Inside a mop-washing dock, a carriage carries a turning brush whose front journal lies in an open slot. Something must keep the journal down, yet let a service hand change the brush.

Datum: x from the brush's axis, y rearward, z up, all in the carriage's frame.

- Journal: 4 mm, axis at z 35.3, from y 71 to 81. Tufts of 12 mm radius begin at y 82.
- Slot: 4.3 mm wide, in a wall from y 71 to 74 whose top is at z 37.5 for x ±5.
- Boss for a 2.2 mm tapping screw: at x −14.2, y 77, face at z 37.5.
- Carriage's side wall: inner face at x −17.5, top at z 38.3 beside the boss.
- The mop passes at z 45.8.
- A snagged brush lifts the journal with 6 N.
- Always wet with dirty water and cleaner. 200,000 a year.

One screw has to do, so the latch is a flat L. Its foot takes the screw, and its arm reaches 19 mm across the slot to x 8, landing on the wall at both sides. The journal keeps 0.2 mm of play beneath it.

The arm is 3.5 mm wide and 2 mm thick. With 6 N at 11 mm from its root the stress is 66 / 2.33 = 28 MPa, under half of what acetal bears. Acetal also stands water and cleaner, and lets the journal rub without squealing.

A single screw would let the arm swing aside. The foot's 9 mm long edge therefore lies 0.2 mm from the carriage's side wall, which stops it after a few degrees, with the arm still over the journal. The foot ends at y 80, 2 mm short of the tufts. Flat all over, it needs only a two-plate mould.

CAD program (build123d, mm):

```python
"""Brush latch. x and y are the carriage's; z = 0 is the latch's underside, at z 37.5 in the carriage."""

import math
from build123d import *

DRAFT = 0.6
CLEAR = {2.2: 2.6, 2.9: 3.4}
CARRIAGE_HALF = 20
WASH_FRONT = 71
LATCH_SCREW = (-14.2, WASH_FRONT + 6)


def tan(degrees):
    return math.tan(math.radians(degrees))


def closed(bends):
    """A sketch from its corners in turn: (point,) or (start, middle, end) of an arc."""
    edges = []
    for bend, following in zip(bends, bends[1:] + bends[:1]):
        if len(bend) == 3:
            edges.append(Edge.make_three_point_arc(*bend))
        if (following[0] - bend[-1]).length > 1e-6:
            edges.append(Edge.make_line(bend[-1], following[0]))
    return Face(Wire(edges))


def poly(*corners):
    """A polygon through (x, y), or (x, y, radius) where the corner is rounded."""
    if sum(a[0] * b[1] - b[0] * a[1] for a, b in zip(corners, corners[1:] + corners[:1])) < 0:
        corners = corners[::-1]

    def sketch(grow=0):
        points, bends = [Vector(c[0], c[1]) for c in corners], []
        for k, corner in enumerate(corners):
            a, b = (points[k] - points[k - 1]).normalized(), (points[(k + 1) % len(points)] - points[k]).normalized()
            at = points[k] + Vector(a.Y + b.Y, -a.X - b.X) * (grow / (1 + a.dot(b)))
            if len(corner) == 2 or not corner[2]:
                bends.append((at,))
                continue
            turn = math.atan2(a.cross(b).Z, a.dot(b))
            r = max(corner[2] + (grow if turn > 0 else -grow), 0.2)
            leg = r * math.tan(abs(turn) / 2)
            bends.append((at - a * leg, at + (b - a).normalized() * (math.hypot(r, leg) - r), at + b * leg))
        return closed(bends)
    return sketch


def disc(at, d):
    return lambda grow=0: Face(Wire.make_circle(d / 2 + grow, Plane(origin=(at[0], at[1], 0))))


def stack(outline, *levels, on=Plane.XY):
    """A ruled loft of an outline through levels (height, grow)."""
    body = Solid.make_loft([(on.location * Pos(0, 0, z) * outline(grow)).outer_wire() for z, grow in levels], ruled=True)
    if not body.faces().filter_by(GeomType.BSPLINE):
        return body
    return Solid(Shell([Face(Wire.make_polygon([e @ 0 for e in f.outer_wire().order_edges()])) if f.geom_type == GeomType.BSPLINE and f.is_planar else f for f in body.faces()]))


def pad(outline, z0, z1, draft=DRAFT, grow=0, on=Plane.XY):
    """An extrusion that is true to size at z0 and narrows toward z1 by its draft."""
    if not draft:
        return Solid.extrude(on.location * Pos(0, 0, z0) * outline(grow), on.z_dir * (z1 - z0))
    return stack(outline, (z0, grow), (z1, grow - abs(z1 - z0) * tan(draft)), on=on)


def bore(at, d, z0, z1, on=Plane.XY):
    return pad(disc(at, d), z0, z1, 0, on=on)


def flat(items):
    return [s for item in items for s in (flat(item) if isinstance(item, (list, tuple)) else item.solids())]


def join(*features):
    add(flat(features))


def cut(*features):
    add(flat(features), mode=Mode.SUBTRACT)


def holes(places, d, z0, z1, on=Plane.XY):
    cut([bore(p, d, z0, z1, on) for p in places])


left, right = 2.7 - CARRIAGE_HALF, LATCH_SCREW[0] + 3.2
with BuildPart() as latch:
    join(pad(poly((left, WASH_FRONT, 1), (8, WASH_FRONT, 1), (8, WASH_FRONT + 3.5, 1), (right, WASH_FRONT + 3.5, 1), (right, WASH_FRONT + 9, 1), (left, WASH_FRONT + 9, 1)), 0, 2))
    holes([LATCH_SCREW], CLEAR[2.2], 0, 2)

result = latch.part
```
